Vacuum gauges hang under a chamber's deck, and each needs a pipe from its port. Design that pipe; a machine has two, so 20 a year are made. Put the origin on the port's axis in the deck's underside, z up. The port has a weld socket 25.2 mm in diameter and 4 mm deep, with a 22 mm hole above it. The gauge's KF25 flange has a weld neck 25 mm outside and 22 mm inside, which begins at x = 130, z = −100, and points along x. Deck and flange are stainless steel. The heavier gauge weighs 0.7 kg, with its centre about 206 mm from the port's axis. Inside is high vacuum, so the gauge must see the chamber through a full bore.

A mitred or bought elbow would add a weld, and each weld is a possible leak. One bent tube needs only the two at its ends. I choose 304L, 25 × 1.5 mm, which matches the flange's neck and welds to the deck.

The bend has a 50 mm radius, twice the tube's diameter, and is made over a mandrel to keep the 22 mm bore round. It leaves 50 mm of straight pipe under the deck and 80 mm before the flange, enough to get at both welds. The upper end goes 4 mm into the socket, to its floor.

The gauge's weight bends the pipe at the deck with 0.7 × 9.81 × 0.206 = 1.4 N m. On a section modulus of 614 mm³ that is 2.3 MPa, so the gauge needs no bracket.

The part in build123d (millimetres):

```python
"""Gauge elbow."""

from build123d import *

CUT = Mode.SUBTRACT
SOCKET = 4
PIPE_D = 25
PIPE_WALL = 1.5
GAUGE_DROP = 100
GAUGE_REACH = 130
GAUGE_WAY, GAUGE_BEND = [(0, 0, SOCKET), (0, 0, -GAUGE_DROP), (GAUGE_REACH, 0, -GAUGE_DROP)], 50
corners = GAUGE_WAY
d = PIPE_D
wall = PIPE_WALL
radius = GAUGE_BEND

with BuildPart() as piece:
    with BuildLine() as path:
        FilletPolyline(corners, radius=radius)
    with BuildSketch(Plane(corners[0], z_dir=Vector(corners[1]) - Vector(corners[0]))):
        Circle(d / 2)
        if wall:
            Circle(d / 2 - wall, mode=CUT)
    sweep(path=path.wire())

result = piece.part
```
